A cloth filter bag stands on the removable lid of a pool robot and would collapse when the water stops. It has two long lobes, and each needs a support inside it; that makes 8,000 supports a year.

Heights are from the lid's upper face. Each support stands in two sockets, 3.1 mm holes 12 mm deep, 132.5 mm either side of the middle. The lobe is 18 mm wide inside, and its rounded top has its inner face at 186 mm. The bag's flat ends are 140 mm from the middle. The support carries only wet cloth, a few newtons, and the handling it gets when staff rinse the bag. It stays in chlorinated or salt water and must have nothing that snags the cloth.

Wet cloth weighs little, so a single bent wire is enough. I use 3 mm 316, which fits the sockets and survives pool water.

The wire lies in one plane, so it drops into an 18 mm lobe with room on both sides and can be made on a simple former. Two legs rise from the sockets at ±132.5 mm, 6 mm inside the bag's ends. The top runs level with its upper surface at 186 mm, just touching the cloth, so the lobe stands at full height.

In the middle the wire dips in a round-bottomed loop, 48 mm wide on its centre line, to 78 mm above the lid. The upper bends have an 8 mm radius, so no corner can wear through the cloth. The ends fill the full 12 mm of the sockets, where epoxy holds them. The wire is passivated after bending.

CAD program (CadQuery, mm):

```python
"""Bag wire. X runs along the lobe from its middle, Y up; the lid's upper face is at Y = 23."""

import cadquery as cq

LID_TOP = 23
BAG_T = 1
LOBE_Z = 200
LOBE_R = 9.5
WIRE_D = 3
WIRE_X = 132.5
WIRE_R = 8
WIRE_DIP = (24, 125)

WIRE_TOP = LOBE_Z + LOBE_R - BAG_T / 2 - WIRE_D / 2
WIRE_PATH = (
    cq.Workplane("XY")
    .moveTo(WIRE_X, LID_TOP)
    .lineTo(WIRE_X, WIRE_TOP - WIRE_R)
    .tangentArcPoint((WIRE_X - WIRE_R, WIRE_TOP), relative=False)
    .lineTo(WIRE_DIP[0] + WIRE_R, WIRE_TOP)
    .tangentArcPoint((WIRE_DIP[0], WIRE_TOP - WIRE_R), relative=False)
    .lineTo(*WIRE_DIP)
    .threePointArc((0, WIRE_DIP[1] - WIRE_DIP[0]), (-WIRE_DIP[0], WIRE_DIP[1]))
    .lineTo(-WIRE_DIP[0], WIRE_TOP - WIRE_R)
    .tangentArcPoint((-WIRE_DIP[0] - WIRE_R, WIRE_TOP), relative=False)
    .lineTo(WIRE_R - WIRE_X, WIRE_TOP)
    .tangentArcPoint((-WIRE_X, WIRE_TOP - WIRE_R), relative=False)
    .lineTo(-WIRE_X, LID_TOP)
)

wire = cq.Workplane("XZ", origin=(WIRE_X, LID_TOP, 0)).circle(WIRE_D / 2).sweep(WIRE_PATH)

result = wire
```
